Each chain of a pack conveyor turns round an idler sprocket at one end. The sprocket has its own ball bearings on a fixed sleeve; this part holds that sleeve and is moved to tension the chain.

Measured from the chain's centre line:
- Sleeve: 30.25 mm bore, almost 80 mm long.
- On both sides a 20 mm plate, its middle at 50 mm, with a lengthwise slot 30.25 mm wide.
- In each slot an M12 tensioning screw arrives at 50 mm, square to the axle, and must pull it.
- Load when a jammed pack on two chains stalls the drive: 11.7 kN from each chain, along the slots.

The axle must not turn or creep sideways. Oily dust; 32 a year.

The axle stands still, so it needs strength but no hard running surface. I use 30 mm bright C45 bar, sawn to 136 mm, with its stock diameter left as it is: that slides into the sleeve and both slots with 0.25 mm play.

Two M12 threads go right through the bar, 50 mm either side of the middle. The tensioning screws pull the axle there and also keep it from turning and from creeping out, so it needs no circlips or flats. Each takes 5.9 kN, or 69 MPa in an M12.

Held at those points and loaded over 80 mm, the bar bends with 11.7 kN × (100/4 − 80/8) mm = 176 N m, which is 66 MPa. The threads lie where bending has died away. The ends stand 8 mm outside the plates and leave 12 mm of steel beyond each hole.

CAD program (OpenSCAD, mm):

```openscad
// Idler axle. The bar starts at z = 0, so the chain's centre line lies at z = 68.

$fn = 96;
eps = 0.1;

BOTH = [1, -1];
STRAND_W = 80;
IDLER_CHEEK_T = 20;
AXLE_D = 30;
AXLE_L = 136;
TAKE_UP_X = (STRAND_W + IDLER_CHEEK_T) / 2;
AXLE_HOLE_D = 12;

difference() {
    cylinder(d = AXLE_D, h = AXLE_L);
    for (k = BOTH)
        translate([0, 0, AXLE_L / 2 + k * TAKE_UP_X])
            rotate([0, 90, 0])
                cylinder(d = AXLE_HOLE_D, h = AXLE_D + 2 * eps, center = true);
}
```
